Where the lead leaves a small plastic servo, something has to keep a 20 N tug away from the solder joints and stop the wires from kinking at the wall.
- Lead: five PVC-covered wires of 0.8 mm, bonded side by side into a flat ribbon 4.0 mm wide.
- Wall: about 1.0 mm thick, with an opening 5.0 mm wide and 2.0 mm high. It is open at the top until a second case piece closes it, so the part can be laid in from above.
- Inside the wall: 6.2 mm between two screw columns, and at least 3 mm free above and below the ribbon's middle.
- Outside: a slot 7 mm wide, in which the part may reach up to 4 mm from the wall.
- Dust and damp air, no water.
- 300,000 a year; the lead arrives as a finished sub-assembly.

Moulding TPU straight onto the ribbon bonds it to the PVC, so there is no clamp to fit and nothing for the wires to slip through. The mould parts in the ribbon's plane, and the gate is on the inner flange, where its mark is hidden.

Two flanges with a neck between them straddle the wall. The neck, 5.2 × 2.3 mm, is slightly larger than the opening and is squeezed when the case closes. The inner flange takes the tug: it is 5.8 mm square and 1.6 mm thick, and fits between the screw columns with 0.2 mm a side. Its flat face overlaps the wall by about 17 mm², so 20 N is 1.2 MPa. The bond to the wires still needs a pull test.

Outside, a 5.8 × 3.3 mm flange covers the opening. A nose tapers away from it and ends 3.0 mm from the wall, so the ribbon bends gradually instead of at an edge.

The model, in build123d:

```python
"""Strain relief. Moulded onto the ribbon, to whose PVC it bonds. The ribbon runs along y; y = 0 is the case's outer face."""

from build123d import *

WALL = 1.0
LIP_LEAD = 0.2
INNER_R = 0.3
UNIT_PLAY = 0.05
NECK_W, NECK_H = 5.2, 2.3  # the notch squeezes the neck
FLANGE_W, FLANGE_H, FLANGE_T, FLANGE_R = 5.8, 3.3, 1.0, 0.4
ANCHOR_H, ANCHOR_T = 5.8, 1.6  # the inner flange, which fills the bay between two screw columns
NOSE_W, NOSE_H, NOSE_L, NOSE_R, NOSE_TAPER, NOSE_BLEND = 5.2, 2.5, 2.0, 0.6, 6, 0.2
WIRE_D, RIBBON_WEB = 0.8, 0.4
WAYS = [2, 1, 0, -1, -2]  # places of the five wires across the ribbon, black first


def across(y):
    """A plane across the case, which looks toward the cable end."""
    return Plane.XZ.offset(-y)


def ribbon(half_length):
    """A straight stretch of the five bonded wires, along y."""
    with BuildPart() as stretch:
        with BuildSketch(across(0)):
            with GridLocations(WIRE_D, 0, len(WAYS), 1):
                Circle(WIRE_D / 2)
            Rectangle((len(WAYS) - 1) * WIRE_D, RIBBON_WEB)
        extrude(amount=half_length, both=True)
    return stretch.part


with BuildPart() as relief:
    # Outer flange and nose
    with Locations((0, -UNIT_PLAY - FLANGE_T / 2)):
        Box(FLANGE_W, FLANGE_T, FLANGE_H)
    fillet(relief.edges(), FLANGE_R)
    with BuildPart() as nose:
        with BuildSketch(across(-FLANGE_T / 2)):
            RectangleRounded(NOSE_W, NOSE_H, NOSE_R)
        extrude(amount=NOSE_L + FLANGE_T / 2, taper=NOSE_TAPER)
        fillet(nose.edges().group_by(Axis.Y)[0], LIP_LEAD)
    fillet(relief.edges(Select.NEW), NOSE_BLEND)
    # Neck and inner flange, which catch the case's wall
    with Locations((0, WALL / 2)):
        Box(NECK_W, WALL + FLANGE_T, NECK_H)
    with BuildPart() as anchor:
        with Locations((0, WALL + UNIT_PLAY + ANCHOR_T / 2)):
            Box(FLANGE_W, ANCHOR_T, ANCHOR_H)
        fillet(anchor.edges(), INNER_R)
    add(ribbon(WALL + ANCHOR_T + NOSE_L), mode=Mode.SUBTRACT)

result = relief.part
```
